In a micro helicopter's rotor control, a ring tilts by up to 11° each way about a ball that slides a few tenths of a millimetre along the 2 mm steel mast. The ring is acetal; its seat is 4.02 mm in diameter, narrows to 3.86 mm at both mouths and reaches 0.56 mm above and below the centre. Side loads stay at a few tenths of a newton. Ring and mast turn together at up to 3,600 rpm, indoors, in dry or damp air, without grease; 50,000 balls are needed a year.

The ball has to run dry on steel inside and on acetal outside. Nylon does both, and differs from the ring, which lowers friction and wear between the two plastics.

Nylon swells in damp air, by about 0.05 mm here at 80% humidity. I make the ball 3.94 mm, which leaves 0.08 mm of play when dry and still about 0.03 mm when damp. It is 0.08 mm larger than the seat's mouth, so it snaps in and stays.

Its height is 2.4 mm. The round zone then reaches 37° above and below the equator, while the seat, tilted by 11°, needs only 27°. The bore is 2.05 mm with a small lead-in at each end.

The mould parts at the equator, and the gate sits on a flat end face, where nothing runs. The parting line does run in the seat, so its flash must stay under 0.01 mm: damp air leaves only 0.015 mm of play on each side.

The model, in OpenSCAD:

```openscad
// Centre ball.

$fn = 96;

MAST_D = 2;
CLOSE = 0.05;
FINE_LEAD_IN = 0.15;
CENTRE_SEAT_D = 4.02;
CENTRE_PLAY = 0.08;
CENTRE_BALL_HEIGHT = 2.4;
CENTRE_BALL_D = CENTRE_SEAT_D - CENTRE_PLAY;

eps = 0.01;

// The chamfer at the mouth of a seat, as a body to cut away.
// The mouth is at z = 0 and the seat goes down from it.
module lead_in(d, size) {
    translate([0, 0, -size - eps])
        cylinder(h = size + 2 * eps, r1 = d / 2 - eps, r2 = d / 2 + size + eps);
}

module ball() {
    difference() {
        intersection() {
            sphere(d = CENTRE_BALL_D);
            cube([CENTRE_BALL_D + 1, CENTRE_BALL_D + 1, CENTRE_BALL_HEIGHT], center = true);
        }
        cylinder(h = CENTRE_BALL_HEIGHT + 1, d = MAST_D + CLOSE, center = true);
        for (turn = [0, 180])
            rotate([turn, 0, 0])
                translate([0, 0, CENTRE_BALL_HEIGHT / 2])
                    lead_in(MAST_D + CLOSE, FINE_LEAD_IN);
    }
}

ball();
```
